This link of a small robot arm turns in a fork on axis J3 and carries the roll drive J4. 300 a year, splash-proof. Origin on J3; x forward, y along J3, z up.

- Fork: 97 mm clear, centred.
- J3 reducer output: Ø60, face at y = −34, sixteen M3 on a 54 mm circle, 3 mm pin. Peak 56 N m.
- Far side: bearing 65 × 7 mm and seal 65 × 5 mm, 1.6 mm apart, outer face at y = 46.
- J4: axis parallel to x at z = 42. Reducer flange Ø80, seat at x = 116, pilot Ø60, twelve M3 on 74 mm.
- J4 motor: 40 mm square, 95 mm long, axis at z = 11.2, face at x = 57. It enters from the rear; its belt must be reachable by finger.
- J4 motor plate: 3 mm thick, on the motor's face, held by four M3 at y = ±26, z = 45.2 and 55.2. Two 6 mm springs under the belt cover press it down, at x = 58.5, y = ±15.
- Closed by a rear cover at x = −48 on four M4, a flush belt cover of 64 × 44 mm on top on two M3, and a J4 seal ring, Ø83 × 10 mm, in the front end.
- The harness passes through both joints and is tied in the rear window.
- Travel −80° to +72°, positive down. A fixed stop in the fork reaches y = −37.5 at radii 45 to 58 mm, with faces at −96° and −128°, counted from +x toward +z.

The housing must hold two crossing axes in line and enclose a motor, so I make one hollow casting in A356-T6. Sand suits 300 a year and the cored inside. Faces to be machined carry 2 mm of stock, and the sides have 1° of draft.

A tube of 91 mm diameter with a 5.5 mm wall surrounds J4. A shallow chin below it makes room for the motor. The rear is open for the motor, and a 32 × 36 mm window on top lets a finger lead the belt onto its pulley.

The knuckle is 92 mm wide, 2.5 mm clear of the fork on each side. Its 6 mm web takes the J3 screws: 56/0.027/16 = 130 N each at peak, which friction carries.

The fixed stop runs in a track milled 9.5 mm deep, 1 mm clear of its tip. The track ends at −210° and −23°, so it stops the link at −82° and +73°, just past the travel.

CAD program (CadQuery, mm):

```python
"""Elbow housing."""

import math
import cadquery as cq

ELBOW_OFFSET = 42  # J3 to the J4 line
DRAFT = math.tan(math.radians(1))
LEAD = 0.5  # lead-in chamfer of bores and spigots
STOCK = 2  # what the castings carry on machined faces
PITCH = {3: 0.5, 4: 0.7}
CLEAR = {3: 3.4}
DOWEL = 3
DOWEL_GRIP = 0.01
RING_GRIP = 0.02
MARK = 1.5
REDUCERS = {"J3": dict(flange=8, screw=3, out_d=60, out_z=30, out_pcd=54, out_n=16),
            "J4": dict(od=80, flange=8, pcd=74, n=12, screw=3, cover_d=60)}
STUB = dict(od=65, width=7, ledge=61, seal=5, edge=46)  # J3
BELT_CENTRES = 30.77  # J4
WAVE_ROOM = 1.6
POD_R = 50.7
J3_SEAT = -56
DOG_CORNER = 4.2
TUBE_R, TUBE_WALL, ELBOW_FRONT, ELBOW_REAR, ELBOW_END = 45.5, 5.5, 134, -48, -58
KNUCKLE, KNUCKLE_Y, KNUCKLE_NOSE = (50, 37.5), STUB["edge"], (53, 3)  # half axes of the underside
CHIN_Y, CHIN_FLAT = (36, 28.5), 20  # half widths at the back and the front, and of the underside
CHIN = ((36, -18.5), (74, -12.1), (93, -6.2), (118, -5.5), (131, 0))
CHIN_BEVEL = 11
BACK_Y, BACK_Z, BACK_RIDGE = 42, (-20, 72), 24
BACK_WINDOW = (66, -13, 66)
BACK_STEP_Z = 33
BACK_SCREWS = [(s * y, z) for s in (-1, 1) for y, z in ((30, -9), (37.3, 59))]
ELBOW_LUG_R, ELBOW_LUG_W = 58, 9
ELBOW_LUGS = ((-11, -25), (152, 138))  # first and last angle as cast, of the forward lug and of the rear one
J3_TRACK, J3_TRACK_DEEP = ((43.5, 62), (-210, -23)), 9.5  # milled for the dog; its ends are the faces of the two lugs
ELBOW_SEAM = (118, 1, 0.4)  # place, width and depth of the line round the tube
LID_X, LID, LID_Z, LID_WALL = 75, (64, 44), 80, 6  # flush cover over the J4 belt, and its seat
LID_WINDOW, LID_SCREWS = (64, 96, 36), [(LID_X + x, 0) for x in (-26, 26)]
BELT_SPRING_Y = 15
BELT_SPRING_HOLE = 6.5
FIN, FIN_Z, FIN_EYE = (8, 12), 56, 6  # in the rear window, for the harness tie
J4_SEAT, J4_WALL, J4_MOTOR_X, J4_RING_D = 116, 8, 57, 83
ZERO_HOLE = (4, 2)
ZERO_HOLE_X = 127
PLATE_T = 3
PLATE_SCREWS = ((34, 44), 26)

J4_AT = (0, ELBOW_OFFSET)
J4_MOTOR = (0, ELBOW_OFFSET - BELT_CENTRES)
J4_PLATE_X = J4_MOTOR_X + PLATE_T
J4_RING_X = J4_SEAT + REDUCERS["J4"]["flange"]
J3_OUT = J3_SEAT - REDUCERS["J3"]["flange"] + REDUCERS["J3"]["out_z"]
J3_WEB = J3_OUT + 6
TUBE_TOP = ELBOW_OFFSET + TUBE_R
BELT_SPRINGS = [(J4_MOTOR_X + PLATE_T / 2, s * BELT_SPRING_Y) for s in (-1, 1)]


def point(axis, h, at=(0, 0)):
    return {"X": (h, *at), "Y": (at[0], h, at[1]), "Z": (*at, h)}[axis]


def level(axis, h):
    """The plane square to an axis at h. Its sketches read (y, z), (x, z) or (x, y)."""
    return cq.Plane.named({"X": "YZ", "Y": "XZ", "Z": "XY"}[axis], point(axis, h))


def seat(side, h, at=(0, 0)):
    """A place on a face, with z out of that face."""
    out = point(side[1], 1 if side[0] == "+" else -1)
    return cq.Location(cq.Plane(point(side[1], h, at), (0, 1, 0) if side[1] == "X" else (1, 0, 0), out))


def polar(r, angle, centre=(0, 0)):
    return centre[0] + r * math.cos(math.radians(angle)), centre[1] + r * math.sin(math.radians(angle))


def ring(pcd, n, centre=(0, 0)):
    """A bolt circle that straddles the axes."""
    return [polar(pcd / 2, (k + 0.5) * 360 / n, centre) for k in range(n)]


def figure(*points):
    """A closed outline; a third number rounds that corner."""
    face = cq.Face.makeFromWires(cq.Wire.makePolygon([cq.Vector(p[0], p[1], 0) for p in points], close=True))
    for p in points:
        if len(p) > 2 and p[2]:
            place = cq.Vector(p[0], p[1], 0)
            corner = min(face.Vertices(), key=lambda v: (v.Center() - place).Length)
            face = face.fillet2D(p[2], [corner])
    return face


def span(u0, u1, v0, v1, r=0):
    return figure((u0, v0, r), (u1, v0, r), (u1, v1, r), (u0, v1, r))


def slab(w, h, r=0, at=(0, 0)):
    return span(at[0] - w / 2, at[0] + w / 2, at[1] - h / 2, at[1] + h / 2, r)


def band(radii, first, last, corner):
    """Part of a ring, between two angles."""
    inner, outer = ([polar(r, a) for a in (first, (first + last) / 2, last)] for r in radii)
    wire = (
        cq.Workplane("XY")
        .moveTo(*outer[0])
        .threePointArc(outer[1], outer[2])
        .lineTo(*inner[2])
        .threePointArc(inner[1], inner[0])
        .close()
        .val()
    )
    face = cq.Face.makeFromWires(wire)
    return face.fillet2D(corner, face.Vertices())


def mirrored(*half):
    """An outline that is alike on both sides of its upright axis."""
    return figure(*half, *((-p[0], *p[1:]) for p in half[::-1] if p[0]))


def sector(r0, r1, a0, a1):
    return figure(polar(r0, a0), polar(r1, a0), polar(r1, a1), polar(r0, a1))


def pad(outline, axis, start, end):
    face = outline.moved(cq.Location(level(axis, start)))
    return cq.Workplane(obj=cq.Solid.extrudeLinear(face, cq.Vector(*point(axis, end - start))))


def taper(axis, *sections):
    wires = [outline.outerWire().moved(cq.Location(level(axis, h))) for h, outline in sections]
    return cq.Workplane(obj=cq.Solid.makeLoft(wires, True))


def drafted(outline, axis, half):
    """A body that leans in by the draft on both sides of the parting; outline takes the inset."""
    return taper(axis, (-half, outline(half * DRAFT)), (0, outline(0)), (half, outline(half * DRAFT)))


def hole_profile(kind, deep, size):
    """Radius and depth of a round feature."""
    r = size / 2
    if kind == "bore":
        return [(r + LEAD, 0), (r, LEAD), (r, deep)]
    if kind == "tap":
        core, drilled = r - PITCH[size] / 2, deep + 2 * PITCH[size]
        return [(r, 0), (r, deep), (core, deep), (core, drilled)]
    return [(r, 0), (r, deep)]


def holes(kind, side, top, floor, size, at=((0, 0),)):
    steps = hole_profile(kind, abs(top - floor), size)
    tool = (
        cq.Workplane("XZ")
        .polyline([(0, 0), *((r, -z) for r, z in steps), (0, -steps[-1][1])])
        .close()
        .revolve(360, (0, 0, 0), (0, 1, 0))
        .solids()
        .val()
    )
    return cq.Compound.makeCompound([tool.moved(seat(side, top, p)) for p in at])


def plate_screws(motor, angle):
    """Where a motor plate's screws stand, for a belt that leaves the motor at this angle."""
    along, across = PLATE_SCREWS
    return [polar(s * across, angle + 90, polar(a, angle, motor)) for a in along for s in (-1, 1)]


def knuckle_outline(inset=0):
    a, b = (v - inset for v in KNUCKLE)
    under = [(a * math.cos(math.radians(t)), -b * math.sin(math.radians(t))) for t in (12, 32, 52, 90, 128, 154, 180)]
    wire = (
        cq.Workplane("XY")
        .moveTo(*under[0])
        .threePointArc(under[1], under[2])
        .threePointArc(under[3], under[4])
        .threePointArc(under[5], under[6])
        .threePointArc(polar(a - 1, 110), polar(a - 1, 40))
        .lineTo(KNUCKLE_NOSE[0] - inset, KNUCKLE_NOSE[1])
        .close()
        .val()
    )
    return cq.Face.makeFromWires(wire)


def chin_outline(lift=0, inset=0):
    return figure(*((x - inset * (k > 2), z + lift) for k, (x, z) in enumerate(CHIN)), (CHIN[-1][0] - inset - 1, 30), (CHIN[0][0], 30))


def back_window():
    """The J4 motor goes in through it; it narrows beside the dog's track and again at the lower screws."""
    (width, low, high), (y, z) = BACK_WINDOW, BACK_SCREWS[-2]
    return mirrored((y - 6, low, 4), (y - 6, z + 4, 3), (y, z + 11, 3), (y, BACK_STEP_Z - 3, 3), (width / 2, BACK_STEP_Z + 2, 3), (width / 2, high, 6))


def back_block(y, top, r):
    low, lean = BACK_Z[0], y * DRAFT
    return figure((0, low), (y, low + lean, 6), (y, top - lean, r), (0, top), (-y, top - lean, r), (-y, low + lean, 6))


def elbow_body():
    x, wide, deep = ELBOW_SEAM
    body = (
        cq.Workplane("XZ", origin=(0, 0, ELBOW_OFFSET))
        .polyline([
            (ELBOW_END, 0), (ELBOW_END, TUBE_R),
            (x - wide / 2, TUBE_R), (x, TUBE_R - deep), (x + wide / 2, TUBE_R),
            (ELBOW_FRONT - 1.5, TUBE_R), (ELBOW_FRONT, TUBE_R - 1.5), (ELBOW_FRONT, 0),
        ])
        .close()
        .revolve(360, (0, 0, 0), (1, 0, 0))
    )

    z = BACK_Z[1]
    for s in (-1, 1):  # scoops beside the ridge
        body = body.cut(taper("Y", *(
            (s * y, figure((ELBOW_END - 1, z - y * DRAFT), (-6, z - y * DRAFT, 14), (14, z + 17 - y * DRAFT), (ELBOW_END - 1, z + 17)))
            for y in (BACK_RIDGE, 50)
        )))

    y = BACK_Y
    body = body.union(taper("X", (ELBOW_END, back_block(y, z, 7)), (-12, back_block(y, z, 7)), (8, back_block(y - 7, z - 4, 7))))
    body = body.union(drafted(knuckle_outline, "Y", KNUCKLE_Y))

    half = [(CHIN_FLAT, chin_outline(CHIN_FLAT * DRAFT, 0.4)), (CHIN_Y[0], chin_outline(CHIN_BEVEL, 5))]
    plan = [(CHIN[0][0] - 1, CHIN_Y[0] + 12), (KNUCKLE_NOSE[0] + 2, CHIN_Y[0] - 0.5), (CHIN[3][0], CHIN_Y[1]), (ELBOW_FRONT, CHIN_FLAT + 2)]
    chin = taper("Y", *((-y, s) for y, s in half[::-1]), (0, chin_outline()), *half)
    body = body.union(chin.intersect(pad(figure(*plan, *((x, -y) for x, y in plan[::-1])), "Z", -30, 40)))

    for first, last in ELBOW_LUGS:
        s = 1.5 * ELBOW_LUG_W * DRAFT
        lean = math.degrees(s / ELBOW_LUG_R)
        body = body.union(taper(
            "Y",
            (-KNUCKLE_Y, sector(40, ELBOW_LUG_R - s, first - lean, last + lean)),
            (ELBOW_LUG_W - KNUCKLE_Y, sector(40, ELBOW_LUG_R, first, last)),
        ))
    return body.intersect(pad(span(ELBOW_REAR, 200, -60, 100), "Y", -55, 55))


def elbow_room():
    wall, inner = 4, STUB["edge"] - STUB["seal"] - STUB["width"] - 4
    (width, low, high), frame = BACK_WINDOW, ELBOW_REAR + 12
    r, end = TUBE_R - TUBE_WALL, J4_SEAT - J4_WALL
    room = (
        cq.Workplane("XZ", origin=(0, 0, ELBOW_OFFSET))
        .moveTo(14, 0)
        .lineTo(22, r)
        .lineTo(end - 3, r)
        .tangentArcPoint((3, -3))
        .lineTo(end, 0)
        .close()
        .revolve(360, (0, 0, 0), (1, 0, 0))
        .union(pad(knuckle_outline(5.5), "Y", -30, inner))
        .cut(pad(slab(100, 100), "X", ELBOW_REAR, frame))
        .union(pad(span(-width / 2, width / 2, 20, high, 6), "X", frame, 30))
        .union(pad(span(-width / 2, width / 2, low, 40, 6), "X", frame, -20))
        .union(pad(back_window(), "X", ELBOW_REAR - 5, frame))
        .union(pad(span(-BACK_RIDGE + 5, BACK_RIDGE - 5, 50, ELBOW_OFFSET + r - 5, 6), "X", ELBOW_REAR + 8, 30))
    )

    def chin(lift):
        return figure(
            (30, CHIN[0][1] + lift + 0.3), (40, CHIN[0][1] + lift + 0.7), (J4_PLATE_X + 1, CHIN[0][1] + lift + 3.4),
            *((x, z + lift) for x, z in CHIN[1:3]),
            (end - 6, CHIN[3][1] + lift), (end - 6, 30), (30, 30),
        )

    half = [(CHIN_FLAT - 0.5, chin(wall)), (CHIN_Y[1] - wall + 0.5, chin(wall + 4.5))]
    room = room.union(taper("Y", *((-y, s) for y, s in half[::-1]), *half))

    # bosses round J3
    room = room.cut(cq.Workplane(level("Y", J3_WEB + STOCK)).circle(73 / 2).extrude(J3_WEB + STOCK + 60))
    room = room.cut(cq.Workplane(level("Y", 60)).circle(75 / 2).extrude(60 - inner + 0.5))

    # wall under the belt cover
    room = room.cut(pad(span(LID_X - LID[0] / 2 - 4, J4_SEAT, -LID[1], LID[1]), "Z", LID_Z - LID_WALL, TUBE_TOP))
    rear, front, across = LID_WINDOW
    room = room.union(pad(span(rear, front, -across / 2, across / 2, 5), "Z", LID_Z - 2 * LID_WALL, TUBE_TOP + 2))
    room = room.cut(pad(span(-FIN[1] / 2, FIN[1] / 2, FIN_Z, high + 6, 3), "X", ELBOW_REAR - 6, ELBOW_REAR + FIN[0]))

    (near, far), y = PLATE_SCREWS
    z = J4_MOTOR[1]
    for s in (-1, 1):  # lugs for the motor plate, with a pad that is milled
        room = room.cut(pad(span(*sorted((s * (y - 4.5), s * 50)), z + near - 6, z + far + 6, 3), "X", J4_PLATE_X + 1.5, J4_PLATE_X + 9))
        room = room.cut(pad(slab(8, far - near + 9, 3.9, (s * y, z + (near + far) / 2)), "X", J4_PLATE_X, J4_PLATE_X + 3))
    return room


elbow = elbow_body().cut(elbow_room())

# J3 output pilot, screw holes and dowel hole
r = REDUCERS["J3"]
elbow = (
    elbow
    .cut(holes("bore", "-Y", -KNUCKLE_Y, J3_OUT, r["out_d"]))
    .cut(holes("drill", "-Y", J3_OUT, J3_WEB + 1, CLEAR[r["screw"]], ring(r["out_pcd"], r["out_n"])))
    .cut(holes("ream", "-Y", J3_OUT, J3_WEB + 1, DOWEL - DOWEL_GRIP, [polar(r["out_pcd"] / 2, 0)]))
)

# the bearing's N7 bore with the shoulder that it is pressed against, and the way through to the output screws
floor = STUB["edge"] - STUB["seal"] - WAVE_ROOM - STUB["width"]
elbow = (
    elbow
    .cut(holes("bore", "+Y", STUB["edge"], floor, STUB["od"] - RING_GRIP))
    .cut(holes("recess", "+Y", floor, J3_WEB, STUB["ledge"]))
)

# track of the J3 dog
elbow = elbow.cut(pad(band(J3_TRACK[0], *J3_TRACK[1], DOG_CORNER), "Y", -KNUCKLE_Y, J3_TRACK_DEEP - KNUCKLE_Y))

# J3 zero mark
elbow = elbow.cut(cq.Workplane(level("Y", -KNUCKLE_Y)).center(0, POD_R + 4.5).slot2D(5 + MARK, MARK, 90).extrude(-4))

# J4 zero hole
for side, s in (("-Y", -1), ("+Y", 1)):
    elbow = elbow.cut(holes("spot", side, s * TUBE_R, s * (TUBE_R - ZERO_HOLE[1]), ZERO_HOLE[0], [(ZERO_HOLE_X, ELBOW_OFFSET)]))

# belt cover seat, its threads and the spring holes
elbow = (
    elbow
    .cut(pad(slab(LID[0] + 0.6, LID[1] + 0.6, 6.3, (LID_X, 0)), "Z", TUBE_TOP, LID_Z))
    .cut(holes("tap through", "+Z", LID_Z, LID_Z - LID_WALL, 3, LID_SCREWS))
    .cut(holes("drill", "+Z", LID_Z, LID_Z - LID_WALL, BELT_SPRING_HOLE, BELT_SPRINGS))
)

# eye for the tie
elbow = elbow.cut(holes("drill", "-X", ELBOW_REAR, ELBOW_REAR + FIN[0], FIN_EYE, [(0, FIN_Z + FIN_EYE)]))

# J4 seal ring bore, reducer seat, pilot and threads
r = REDUCERS["J4"]
elbow = (
    elbow
    .cut(holes("bore", "+X", ELBOW_FRONT, J4_RING_X - 1, J4_RING_D, [J4_AT]))
    .cut(holes("recess", "+X", J4_RING_X - 1, J4_SEAT, r["od"] + 0.6, [J4_AT]))
    .cut(holes("bore", "+X", J4_SEAT, J4_SEAT - J4_WALL, r["cover_d"], [J4_AT]))
    .cut(holes("tap", "+X", J4_SEAT, J4_SEAT - J4_WALL + 0.5, r["screw"], ring(r["pcd"], r["n"], J4_AT)))  # two end in the wall under the belt cover
)

# rear cover threads and J4 motor plate threads
elbow = (
    elbow
    .cut(holes("tap", "-X", ELBOW_REAR, ELBOW_REAR + 7.5, 4, BACK_SCREWS))
    .cut(holes("tap through", "-X", J4_PLATE_X, J4_PLATE_X + 9, 3, plate_screws(J4_MOTOR, 90)))
)

result = elbow
```
